A cutter head turns 20° each way about a horizontal axis. I need the piece on its back that shows the controller where the middle is, and that stops the head if the controller gets it wrong.

Measure from the axis, with the head level. The piece goes on the flat rear face of a gear, under two M3 screws on a 46.5 mm radius, 30° to either side of straight up. A fixed inductive sensor, 8 mm across, looks at it from behind. Its face is 5 mm behind the gear's face and 64 mm above the axis; it sees any metal up to 3 mm away.

A fixed plate, from 78 to 81 mm above the axis, has a slot that reaches 38 mm to either side and is 6 mm wide front to back, from 1.5 mm ahead of the gear's rear face to 4.5 mm behind it. Its ends are the stops, to be met at 22°. The drive can push with 8 N m. A belt runs through the gear and needs a 40 mm radius kept free. Make 150 a year.

One flat finger does both jobs. It is laser-cut from 3 mm DC01, tumbled and zinc plated; the sensor would see any metal, but steel is cheap and strong enough for the stop. 3 mm leaves a 2 mm gap to the sensor's face.

The finger is 10 mm wide, a little more than the sensor. With that width its edge meets the slot's end at 22°: 5 / cos 22° + 81 × tan 22° = 38 mm. It reaches a 92 mm radius, so at full turn its corner is still above the 81 mm plate and can't slip under.

At the stop the slot's edge touches the finger 89 mm from the axis, so 8 N m gives 8 / 0.089 = 90 N. Where the finger joins its foot, 31 mm further in, that bends it edgewise with 90 × 31 / 50 = 56 MPa.

The foot spreads to 60 mm to take both screws. Its inner edge is an arc of 41.5 mm radius, which clears the belt.

CAD program (build123d, mm):

```python
"""Swivel flag. Passes the centre sensor, and meets the ends of the stop bracket's slot.
The origin is on the axis, 57.5 ahead of the gear's rear face; x points to the back and z up."""

from build123d import *

X = Vector(1, 0, 0)
Z = Vector(0, 0, 1)


def at(x, y, z, way=Z):
    """A place whose z axis points along way: the seat of a screw's head, the mouth of a hole."""
    return Plane((x, y, z), z_dir=way).location


def sunk(places, depth):
    return [place * Pos(0, 0, -depth) for place in places]


CLEAR = {3: 3.4, 4: 4.5, 5: 5.5, 6: 6.6, 8: 9}
HEAVY_SHEET = 3
SPINDLE_X = 138.5
PLATE_X = 52
HUB_BORE = 86
HUB_FRONT = SPINDLE_X + PLATE_X
WHEEL_W = 10
WORM_X = 243
WHEEL_BACK, WHEEL_CIRCLE = WORM_X + WHEEL_W / 2 - HUB_FRONT, 93
WHEEL_SCREWS = [Rot(a, 0, 0) * at(WHEEL_BACK, 0, WHEEL_CIRCLE / 2, X) for a in (-30, 30, 90, 150, 210, 270)]
FLAG_R = 92
FLAG_W = 10
DOWN = (Align.CENTER, Align.CENTER, Align.MAX)
CUT = Mode.SUBTRACT


def drill(places, d, depth, lead_in=0):
    with Locations(*places):
        Cylinder(d / 2, depth, align=DOWN, mode=CUT)
        if lead_in:
            Cone(d / 2, d / 2 + lead_in, lead_in, align=DOWN, mode=CUT)


with BuildPart() as flag:
    with BuildSketch(Plane.YZ.offset(WHEEL_BACK)) as outline:
        Polygon((-30, 28), (30, 28), (30, 46), (FLAG_W / 2, 58), (FLAG_W / 2, FLAG_R), (-FLAG_W / 2, FLAG_R), (-FLAG_W / 2, 58), (-30, 46), align=None)
        fillet(outline.vertices(), 2)
        Circle(HUB_BORE / 2 - 1.5, mode=CUT)
    extrude(amount=HEAVY_SHEET)
    drill(sunk(WHEEL_SCREWS[:2], -HEAVY_SHEET), CLEAR[3], HEAVY_SHEET)

result = flag.part
```
